- Role: holds a payload rail at its distance below a drone's frame plate; four posts carry two rails.
- Above: a 2 mm phenolic plate with a 3.4 mm hole. Below: the top of a rail clamp, 10 x 14 mm, its long edges rounded by 0.8 mm, so that 8.4 x 14 mm is flat; tapped M3 in its centre. The two faces are 43 mm apart.
- An M3 x 50 screw runs from the plate's top into the clamp, tightened to about 1,500 N.
- Load: up to 47 N of pull along the post, and 20 N sideways at the rail's axis, 56 mm below the plate.
- Outdoor use. 8,000 a year, at the lowest price that does the job.

The screw takes the pull, so the post only has to stand in compression and keep the joint from rocking. A plain tube does both, and sawing it from thick-walled aluminium stock is the cheapest way to 8,000 pieces.

I make it 10 mm outside, as wide as the clamp. The 20 N side load gives 20 x 0.056 = 1.1 N m at the plate. With 1,500 N of preload a foot of 5 mm radius does not tip before 7.5 N m.

The 3 mm wall leaves a 4 mm bore, in which the M3 screw passes freely. The ring's 66 mm² press on the phenolic plate with 1,500 / 66 = 23 MPa. The length is 43 mm, which leaves the screw 5 mm of thread in the clamp. Square ends matter most, since they set the rail level.

CAD program (FreeCAD, mm):

```python
"""Long post."""

import FreeCAD as App
import Part
from FreeCAD import Vector

LOWER_Z = 496
RAIL_Z = 440
CLAMP_SEAT_Z = 13
POST_D = 10
POST_WALL = 3
LONG_POST = LOWER_Z - RAIL_Z - CLAMP_SEAT_Z

d = POST_D
wall = POST_WALL
length = LONG_POST

result = Part.makeCylinder(d / 2, length).cut(Part.makeCylinder(d / 2 - wall, length))
Part.show(result)
```
